This shaft takes a belt's drive into the strain wave reducer that bends a robot's wrist. Positions are in mm from its inner end.

- 0 to 5: ball bearing, 6 mm bore.
- 18 to 27.5: the reducer's cam, 8 mm bore, with a keyway for a 2 x 2 x 8 key. It must be held both ways.
- 28.2 to 31.2: lip seal for a 10 mm shaft.
- 31.5 to 36.5: ball bearing, 8 mm bore.
- 36.5 to 49: pulley, 8 mm bore, same key, held by a washer and an M3 screw.
- Shaft and cam go in first. Seal and outer bearing are then slid on from the pulley's end.
- Up to 1 N m and 5,000 rpm. The belt pulls with 150 N at 44 mm.
- Grease inside; 400 a year.

The bores fix most diameters, so the work lies in locating everything on a slim shaft. It is turned from heat-treated 42CrMo4, 48.5 mm long.

A 10 mm collar from 27.5 to 31.5 has three uses. The cam rests against one side, the outer bearing against the other, and the seal runs on it. Its outer end tapers to 9.6 mm, which opens the seal's lip as it slides on. A clip in a 6 mm groove holds the cam's other side. The groove lies beyond the cam, where no torque passes.

The inner journal is 5.2 mm long for a 5 mm bearing, which leaves 0.2 mm of end play. The outer end stops 0.5 mm inside the pulley, so the washer clamps the pulley and not the shaft.

The belt's 150 N acts 10 mm from the outer bearing's centre: 1,500 N mm, or 30 MPa in 8 mm. Two keyseats, 1.2 mm deep, carry the torque.

CAD program (OpenSCAD, mm):

```openscad
// Bend shaft. Z runs outward along its axis from the wrist's centre; the inner end lies at z = 18.5.

$fn = 96;
eps = 0.01;

LEAD_IN = 0.5;
DRILL_POINT = 140;
PITCH = 0.5;  // M3
KEY_PROUD = 0.8;  // DIN 6885: how far a key stands over its shaft
WAVE_17_CAM = [3, 12.5];
HAT_LONG = 26.5;
B_688 = [8, 16, 5];
B_686 = [6, 13, 5];
CHEEK_NEAR = 49;
BELT_FLOOR = 55;
SHAFT_END = 67;
BUSH_SEAL = [10, 17, 3];
KEY = [8, 2];
KEY_AT = 62.5;
E_CLIP = [6, 12, 0.7];
BEND_OUTPUT = CHEEK_NEAR - HAT_LONG;
SWING_WALL = BEND_OUTPUT - B_686[2];
PILOT_LIP = 1;
END_PLAY = 0.2;

SHAFT_END_TAP = [3, 8];  // diameter, depth
BEND_CAM_KEY_AT = CHEEK_NEAR - (WAVE_17_CAM[0] + WAVE_17_CAM[1]) / 2;
BEND_CLIP_GROOVE = 0.75;  // width

// A tapped hole that goes down from z = 0, with its drilled core.
module tap(d, depth) {
    r = d / 2;
    core = (d - PITCH) / 2;
    full = depth + 2 * PITCH;
    rotate_extrude()
        polygon([
            [0, eps], [r, eps], [r, -depth], [core, -depth], [core, -full],
            [0, -full - core / tan(DRILL_POINT / 2)]
        ]);
}

// A ring that is cleared from z = 0 up to width.
module groove(inner, outer, width) {
    difference() {
        cylinder(d = outer, h = width);
        translate([0, 0, -eps]) cylinder(d = inner, h = width + 2 * eps);
    }
}

module bend_shaft_profile() {
    r = B_688[0] / 2;
    pilot = B_686[0] / 2;
    track = BUSH_SEAL[0] / 2;
    cam = CHEEK_NEAR - WAVE_17_CAM[0];
    bearing = BELT_FLOOR - B_688[2];
    start = SWING_WALL + PILOT_LIP;
    shoulder = BEND_OUTPUT + PILOT_LIP + END_PLAY;
    polygon([
        [0, start], [pilot - LEAD_IN, start], [pilot, start + LEAD_IN],
        [pilot, shoulder], [r - 0.3, shoulder], [r, shoulder + 0.3],
        [r, cam], [track, cam],
        [track, bearing - 0.6], [track - 0.2, bearing], [r, bearing],
        [r, SHAFT_END - LEAD_IN], [r - LEAD_IN, SHAFT_END], [0, SHAFT_END]
    ]);
}

module keyseat(z) {
    translate([B_688[0] / 2 + KEY_PROUD - KEY[1], 0, z])
        rotate([90, 0, 90])
            linear_extrude(KEY[1])
                hull()
                    for (side = [-1, 1])
                        translate([0, side * (KEY[0] - KEY[1]) / 2])
                            circle(d = KEY[1]);
}

difference() {
    rotate_extrude() bend_shaft_profile();
    keyseat(KEY_AT);
    keyseat(BEND_CAM_KEY_AT);
    translate([0, 0, CHEEK_NEAR - WAVE_17_CAM[1] - BEND_CLIP_GROOVE])
        groove(E_CLIP[0], E_CLIP[1], BEND_CLIP_GROOVE);
    translate([0, 0, SHAFT_END])
        tap(SHAFT_END_TAP[0], SHAFT_END_TAP[1]);
}
```
